Steel channels clamp the upper and lower yokes of our transformer core from both sides. If a channel touched the laminations, it would short them together and give the core a second path to earth. Design the separator between channel and yoke; there are four in each transformer, 1,600 a year.

Positions are from the middle of the yoke's side:

- Yoke: its outermost packet of laminations is a flat face 55 mm high and 655 mm long. Lower packets step back behind it, and the whole core is 735 mm long. The core's three limbs run on from this face on one side.
- Channel: its back is 90 mm high, of which the middle 74 mm is flat between the bends.
- Clamping studs: M12, in 13.5 mm holes 380 mm to each side of the middle.

The studs squeeze the separator permanently. The voltage is small: one turn of the winding gives 231 / 44 = 5.2 V. It is dried in an oven, then stays in mineral oil at up to about 100 °C.

With only 5.2 V to hold off, the separator has to survive pressure and hot oil rather than voltage. Pressboard does both: it is made for oil, takes the oven drying and stays firm under a steady squeeze. I use it 2 mm thick.

The outline is a plain rectangle of 735 × 74 mm. The height matches the flat of the channel's back, so the board isn't bent round the channel's corners, and between the limbs it stands 9.5 mm above and below the 55 mm packet. Where a limb runs on, the channel's bend curves away from it. The length matches the core's and covers that packet by 40 mm at each end.

It stops nearly 6 mm short of the stud holes. So it needs no holes of its own, and it can be laid in either way round.

A steel-rule die cuts it from sheet in one stroke, a cheap tool that suits 1,600 a year.

CAD program (OpenSCAD, mm):

```openscad
// Yoke pad.

$fn = 96;

CORE_W = 135;  // strip width of the widest packet
LIMB_PITCH = 300;
PAD_T = 2;
CLAMP_H = 90;
CLAMP_T = 4;

module yoke_pad() {
    width = 2 * LIMB_PITCH + CORE_W;
    height = CLAMP_H - 4 * CLAMP_T;
    translate([-PAD_T, -width / 2, -height / 2])
        cube([PAD_T, width, height]);
}

yoke_pad();
```
